Three live copper bars end near the bottom of a panelboard's interior. A barrier across that end has to keep fingers off them while cooling air enters.

- Datum: midway between the two fixing points, on the face that the barrier lies against; heights run away from the building's wall.
- Fixings: M6 threads 205 mm to each side, in steel ears.
- The bars end 37 mm behind this face. They lie between 79 mm left and 95 mm right of the middle, from 12 to 77.5 mm high.
- Steel posts stand 230 mm to each side of the middle.
- A 12.5 mm probe must not pass through.
- The barrier must not short the bars if it is pushed in or comes loose.
- Indoors, no load but its own weight; 1,000 a year.

A flat sheet is enough here, since nothing loads it. It is 1.5 mm vulcanised fibre, an insulator, so a barrier that is pushed against the bars does not short them. One stroke of a steel-rule die cuts outline and holes together.

The sheet is 444 mm wide, which leaves 8 mm to each post. It reaches from 14 mm below the fixings to 95 mm above them, 17.5 mm past the top of the bars.

Air comes in through 78 round holes of 9.5 mm, which stop the 12.5 mm probe. Together they open 78 x 70.9 = 5,500 mm². They stand in five staggered rows, 14 mm apart, with a 25.4 mm pitch in each row. The stagger leaves at least 9 mm of fibre between holes. Two 6.6 mm holes take the M6 screws.

The part in CadQuery (millimetres):

```python
"""Bottom barrier."""

import cadquery as cq

CLEARANCE = {4: 4.5, 5: 5.5, 6: 6.6, 8: 9, 10: 10.5}  # ISO 273 holes, by screw
FRAME_THREAD = 6
CROSS_TOP = 21
EAR_SCREW_Z = 14
BARRIER_W, BARRIER_TOP, BARRIER_T, BARRIER_SCREW_X = 444, 130, 1.5, 205
VENT_HOLE, VENT_HOLE_PITCH, VENT_HOLE_COUNT, VENT_HOLE_ROWS = 9.5, 25.4, 16, (58, 72, 86, 100, 114)


def spaced(count, pitch):
    """Evenly spaced places about 0."""
    return [pitch * (i - (count - 1) / 2) for i in range(count)]


level = CROSS_TOP + EAR_SCREW_Z
vents = [(x, z - level) for n, z in enumerate(VENT_HOLE_ROWS) for x in spaced(VENT_HOLE_COUNT - n % 2, VENT_HOLE_PITCH)]
barrier = (
    cq.Workplane("XZ")
    .moveTo(0, (BARRIER_TOP - level - EAR_SCREW_Z) / 2)
    .rect(BARRIER_W, BARRIER_TOP - level + EAR_SCREW_Z)
    .pushPoints(vents)
    .circle(VENT_HOLE / 2)
    .pushPoints([(-BARRIER_SCREW_X, 0), (BARRIER_SCREW_X, 0)])
    .circle(CLEARANCE[FRAME_THREAD] / 2)
    .extrude(-BARRIER_T)
)

result = barrier
```
